The power socket of a servo motor needs its protective earth: a path from the plug to the aluminium frame, with no soldered joint in it. 20,000 a year.

Take the frame's rear face as z = 0, the shaft axis as origin, and Y up. The socket is moulded in a resin ring that lies on this face.

- The plug takes a blade 1 x 0.5 mm, flat side facing along the shaft, centred at x = 6.75, z = 5.5. It rises from the socket's floor at y = 25 to y = 28. The plug pushes down on it.
- The next contact, a live one, is centred at x = 4.05.
- The frame has an M2.5 thread at radius 30, 60.5° from X, with a bare face round it. Its lock washer is 5.1 mm across. The ring leaves a pocket there, 5.5 mm wide at the ring's rear face and 5.3 mm at the frame.

Behind the blade, the section must be no smaller than the blade's 0.5 mm², since it carries fault current until the supply trips.

One strip of 0.5 mm brass can be blade, strap and screw eye together, which leaves no joint except the screw. I stamp it from C260, bend it twice and tin it.

The blade continues into an arm 2 mm wide, which runs across to the earth screw's radial line. Two right-angle bends of 0.5 mm inside radius then bring the strap down from the blade's level to the frame and turn it outward. The strap is 2.4 mm wide. So the section is 1.0 mm² in the arm and 1.2 mm² in the strap, at least twice the blade's.

The eye is 5 mm across, to fit the pocket's 5.3 mm at the frame, with a 2.7 mm hole for the M2.5 screw. It lies flat on the bare metal.

A shoulder on one side of the blade, between y = 24 and 24.6, sits in the resin under the socket's floor and helps take the plug's push. The tip is tapered over 0.4 mm to lead the plug on.

The part in CadQuery (millimetres):

```python
"""Earth contact."""

import math
import cadquery as cq

FLANGE_L = 9.5
FRAME_L = 33
FRAME_Z = FLANGE_L
RING_Z = FRAME_Z + FRAME_L
EARTH_R = 30
EARTH_ANGLE = 60.5
SOCKET_Z = 48
CONTACTS, CONTACT_PITCH, CONTACT_W, CONTACT_T, CONTACT_TIP_Y = 6, 2.7, 1, 0.5, 28
CONTACT_Z = SOCKET_Z - RING_Z - CONTACT_T / 2
CONTACT_BEND, CONTACT_POINT = 0.5, 0.4
SHOULDER_W, SHOULDER_Y = 1.6, (24, 24.6)  # inside the socket's floor, where it takes the plug's push
STRAP_W, STRAP_ARM_R, STRAP_WEB_R, STRAP_EYE_D = 2.4, (23, 25), 26.3, 5  # the earth contact runs on in one piece to its screw in the frame
SMALL_HOLE = 2.7


def polar(radius, angle):
    return radius * math.cos(math.radians(angle)), radius * math.sin(math.radians(angle))


def mirrored(points):
    """The other side of a symmetric outline, on the way back."""
    return [(-x, y) for x, y in points[::-1]]


EARTH_X = (CONTACTS - 1) / 2 * CONTACT_PITCH


def blade_side():
    """One edge of a blade, from its shoulder to its tip."""
    half, shoulder, (under, over) = CONTACT_W / 2, SHOULDER_W / 2, SHOULDER_Y
    return [(shoulder, under), (shoulder, over), (half, over), (half, CONTACT_TIP_Y - CONTACT_POINT), (half / 2, CONTACT_TIP_Y)]


def earth_arm():
    """The earth contact's blade and arm, from one edge of its first bend round to the other; X points at the earth screw."""
    (inner, outer), half, root = STRAP_ARM_R, STRAP_W / 2, STRAP_WEB_R - CONTACT_BEND
    cos, sin = polar(1, EARTH_ANGLE)
    near, far = EARTH_X + CONTACT_W / 2, EARTH_X - CONTACT_W / 2
    blade = [(near, (outer - near * cos) / sin), *[(EARTH_X + x, y) for x, y in blade_side()[-2:] + mirrored(blade_side())], (far, SHOULDER_Y[0]), (far, (inner - far * cos) / sin)]
    return [(root, half), (outer, half), *[(x * cos + y * sin, y * cos - x * sin) for x, y in blade], (inner, -half), (root, -half)]


def earth_web():
    """The upright part of the strip, with the right-angle bends at its two ends."""
    upper_x, upper_z = STRAP_WEB_R - CONTACT_BEND, CONTACT_Z - CONTACT_BEND
    lower_x, lower_z = STRAP_WEB_R + CONTACT_T + CONTACT_BEND, CONTACT_T + CONTACT_BEND
    inner, outer = polar(CONTACT_BEND, 45)[0], polar(CONTACT_BEND + CONTACT_T, 45)[0]
    return (
        cq.Workplane("XZ")
        .moveTo(upper_x, CONTACT_Z)
        .threePointArc((upper_x + inner, upper_z + inner), (STRAP_WEB_R, upper_z))
        .lineTo(STRAP_WEB_R, lower_z)
        .threePointArc((lower_x - outer, lower_z - outer), (lower_x, 0))
        .lineTo(lower_x, CONTACT_T)
        .threePointArc((lower_x - inner, lower_z - inner), (STRAP_WEB_R + CONTACT_T, lower_z))
        .lineTo(STRAP_WEB_R + CONTACT_T, upper_z)
        .threePointArc((upper_x + outer, upper_z + outer), (upper_x, CONTACT_Z + CONTACT_T))
        .close()
        .extrude(STRAP_W / 2, both=True)
    )


def earth_eye():
    """The earth contact's foot, from the end of its second bend."""
    reach = EARTH_R - STRAP_WEB_R - CONTACT_T - CONTACT_BEND
    foot = cq.Workplane("XY").center(EARTH_R - reach / 2, 0).rect(reach, STRAP_W).extrude(CONTACT_T)
    eye = cq.Workplane("XY").center(EARTH_R, 0).circle(STRAP_EYE_D / 2).extrude(CONTACT_T)
    hole = cq.Workplane("XY").center(EARTH_R, 0).circle(SMALL_HOLE / 2).extrude(CONTACT_T)
    return foot.union(eye).cut(hole)


def make_earth_contact():
    arm = cq.Workplane("XY").workplane(offset=CONTACT_Z).polyline(earth_arm()).close().extrude(CONTACT_T)
    return arm.union(earth_web()).union(earth_eye())


result = make_earth_contact()
```
